- The only push button on a toy robot's controller. It passes a finger's push to a switch on the board below.
- Datum: the case's outer face.
- Opening: 11.6 mm square with cut corners, in a wall 1.6 mm thick. The button goes in from behind and must not fall out.
- Switch: its plunger is 3.5 mm in diameter, with its top 3.9 mm below the datum. It needs 1.6 N and moves 0.25 mm. Its dome returns the button.
- The switch body is 6 mm square, and its soldered legs are 9 mm across in one direction.
- The board's surface is 8.9 mm below the datum.
- A child's hard or slanting push must not crush the switch.
- Indoor use, 50,000 a year.

The switch already has a spring, so the button can lie loose on it. It is a hollow ABS cap, 11 mm square, with 0.3 mm of play all round in the opening. It stands 0.5 mm proud, so a finger finds it.

A 14 mm flange behind the wall keeps it in. The flange sits 0.3 mm clear of the wall, so the button rests on the plunger and not on the case. A 3 mm stem in the middle carries a rubber pad, which meets the 3.5 mm plunger.

Two legs beside the switch end 0.45 mm above the board. The switch needs 0.25 mm and the pad gives less than 0.1 mm, so they stay clear in a normal press. A push that tips the cap toward a leg lands that leg on the board.

With a hard stem right down to the plunger, the legs would not save the switch from a hard straight push, nor from one that tips the cap toward a side without a leg. The plunger stops after 0.25 mm, and the other 0.2 mm would have to come from bending the 1.4 mm top over its 8.6 mm span. That takes well over 100 N, all of it through the switch, and a switch this small stands a few tens of newtons. A cap that tips toward a side without a leg would rock on the stem's edge, and both legs would stay 0.2 mm above the board. So the stem ends 1 mm above the plunger, and a neoprene rubber pad is glued to its end with cyanoacrylate, 3 mm across, 1 mm thick and of 40 Shore A. The pad gives less than 0.1 mm at 1.6 N, so the switch still works before the legs land. It gives 0.2 mm at about 5 N; then the legs land and take the rest. When the cap tips toward a side without a leg, the pad's edge gives about 0.2 mm, and the legs land too.

The side walls are 1.2 mm and the top is 1.4 mm. The piece is moulded with its parting line at the flange, where no mark shows.

The model, in CadQuery, of the moulded piece without its pad:

```python
"""Button. Z points out of the case, whose outer face (the datum) lies at z = 19.5; the button's middle is at x = 0, y = -18.4."""

import cadquery as cq

DRAFT = 0.6
RUN = 0.2  # the top is this much thicker than the side walls
CORNER_R = 1  # rounds the cut corners
HEAD_FRONT = 19.5
HEAD_WALL = 1.6
BUTTON, BUTTON_Y, BUTTON_CORNER, BUTTON_PROUD, BUTTON_FLANGE, BUTTON_WALL, BUTTON_STEM = 11, -18.4, 1.8, 0.5, 14, 1.2, 3
SWITCH_H = 5
BUTTON_PAD = 1  # thickness of the rubber pad between stem and plunger, glued on after moulding
BUTTON_PLAY, BUTTON_STROKE, BUTTON_LEG_Y, BUTTON_LEG_W = 0.3, 0.45, 6.2, 2.4  # the button rests on the switch, clear of the shell; the stroke is the gap between its two legs and the board
BOARD_Z, BOARD_T = 9, 1.6
SIDES = (1, -1)

BOARD_TOP = BOARD_Z + BOARD_T
BUTTON_FLANGE_Z = HEAD_FRONT - HEAD_WALL - BUTTON_PLAY - BUTTON_WALL


def button_block(size, height):
    return (
        cq.Workplane("XY", origin=(0, BUTTON_Y, BUTTON_FLANGE_Z))
        .box(size, size, height, centered=(True, True, False))
        .edges("|Z")
        .chamfer(BUTTON_CORNER)
        .edges("|Z")
        .fillet(CORNER_R)
    )


button_room = button_block(BUTTON - 2 * BUTTON_WALL, HEAD_FRONT + BUTTON_PROUD - BUTTON_WALL - RUN - BUTTON_FLANGE_Z)

stem = (
    cq.Workplane("XY", origin=(0, BUTTON_Y, HEAD_FRONT))
    .circle(BUTTON_STEM / 2)
    .extrude(BOARD_TOP + SWITCH_H + BUTTON_PAD - HEAD_FRONT, taper=DRAFT)
)

button = (
    button_block(BUTTON, HEAD_FRONT + BUTTON_PROUD - BUTTON_FLANGE_Z)
    .faces(">Z")
    .chamfer(BUTTON_PROUD)
    .union(button_block(BUTTON_FLANGE, BUTTON_WALL))
    .cut(button_room)
    .union(stem)
)
for side in SIDES:
    leg = (
        cq.Workplane("XY", origin=(0, BUTTON_Y + side * BUTTON_LEG_Y, BUTTON_FLANGE_Z))
        .rect(BUTTON_LEG_W, BUTTON_WALL)
        .extrude(BOARD_TOP + BUTTON_STROKE - BUTTON_FLANGE_Z, taper=DRAFT)
    )
    button = button.union(leg)

result = button
```
